A small crawler drives each track by a shaft through its hull wall. This part holds the shaft's inner bearing and keeps duct dust out of the hull. Heights are along the shaft, from the side plate's outer face, outward positive.

- Side plate: 6 mm thick, plus up to 0.14 mm of powder coat, with a 28 mm bore. Behind it is the hull wall, 1.5 mm, with a 17.3 mm hole.
- Gearmotor inside the hull: a 17 mm pilot that stands 2 mm out of the wall and must be centred on the shaft; four M4 threads on a 28 mm square.
- Shaft: 10 mm, with a collar that meets the bearing's outer face at 9.5.
- Bearing 10 × 26 × 8 and lip seal 10 × 19 × 5.
- The turning wheel leaves a space 72 mm across, up to 11.5.
- Radial load about 150 N.
- 300 a year.

One part has to line up motor, seal and bearing, so I turn all the bores about one axis from 6061 bar. From the hull outward they are 17 mm for the motor's pilot, 19 mm for the seal and 25.99 mm for the bearing, which ends flush at 9.5 for the shaft's collar.

Outside, a 27.96 mm pilot sits in the plate's bore. Behind it a 22 mm step carries a 22 × 2 O-ring against the hull. The step leaves 1.4 mm, or 1.54 with the plate's coat, so the ring is squeezed by 23 to 30 %. The end stops 0.2 mm short of the hull, so that the flange seats on the plate.

The flange is 50 mm across and 4 mm thick, well inside the wheel. Its four 4.5 mm holes take long M4 screws through plate and hull into the motor, so one set of screws holds both. The boss is 32 mm across, which just leaves room for their heads.

CAD program (OpenSCAD, mm):

```openscad
// Bearing housing. Holds the lip seal and the inner bearing, and centres the motor; an O-ring on its step seals it to the hull.

$fn = 96;

CLEAR_M4 = 4.5;
BEARING_6000 = [10, 26, 8, 15.1];  // bore, outside, width, inner ring
SEAT = BEARING_6000[1] - 0.01;  // N7
LEAD_IN = 0.3;
HULL_T = 1.5;
MOTOR_SPIGOT = [17, 3.5];  // a track motor's pilot goes through the hull into the bearing housing
PLATE_T = 6;
MOTOR_BOLTS = [for (i = [-1, 1], j = [-1, 1]) [i * 14, j * 14]];  // the gearmotor's four M4
HOUSING_D = 50;
HOUSING_T = 4;
HOUSING_BOSS = 32;
HOUSING_H = 9.5;
HOUSING_PILOT = 28;
HOUSING_STEP = 22;
O_RING_ROOM = 1.4;
SEAL_D = 19;

HOUSING_SEAT = HOUSING_H - BEARING_6000[2];
SEAL_SEAT = MOTOR_SPIGOT[1] - HULL_T + 0.2 - PLATE_T;
BOTTOM = 0.2 - PLATE_T;
O_RING_Z = O_RING_ROOM - PLATE_T;
eps = 0.01;

module bore(d, depth) {
    translate([0, 0, -depth - eps])
        cylinder(d = d, h = depth + 2 * eps);
}

// The half section, with a lead-in on every edge that stands out.
module half_section() {
    step = HOUSING_STEP / 2;
    pilot = (HOUSING_PILOT - 0.04) / 2;
    flange = HOUSING_D / 2;
    boss = HOUSING_BOSS / 2;
    spigot = MOTOR_SPIGOT[0] / 2;
    seal = SEAL_D / 2;
    seat = SEAT / 2;
    c = LEAD_IN;

    polygon([
        // outside, upwards
        [step - c, BOTTOM], [step, BOTTOM + c],
        [step, O_RING_Z],
        [pilot - c, O_RING_Z], [pilot, O_RING_Z + c],
        [pilot, 0],
        [flange - c, 0], [flange, c],
        [flange, HOUSING_T - c], [flange - c, HOUSING_T],
        [boss, HOUSING_T],
        [boss, HOUSING_H - c], [boss - c, HOUSING_H],
        // inside, downwards
        [seat + c, HOUSING_H], [seat, HOUSING_H - c],
        [seat, HOUSING_SEAT],
        [seal + c, HOUSING_SEAT], [seal, HOUSING_SEAT - c],
        [seal, SEAL_SEAT],
        [spigot + c, SEAL_SEAT], [spigot, SEAL_SEAT - c],
        [spigot, BOTTOM + c], [spigot + c, BOTTOM]
    ]);
}

module housing() {
    difference() {
        rotate_extrude() half_section();
        for (at = MOTOR_BOLTS)
            translate([at[0], at[1], HOUSING_T])
                bore(CLEAR_M4, HOUSING_T);
    }
}

housing();
```
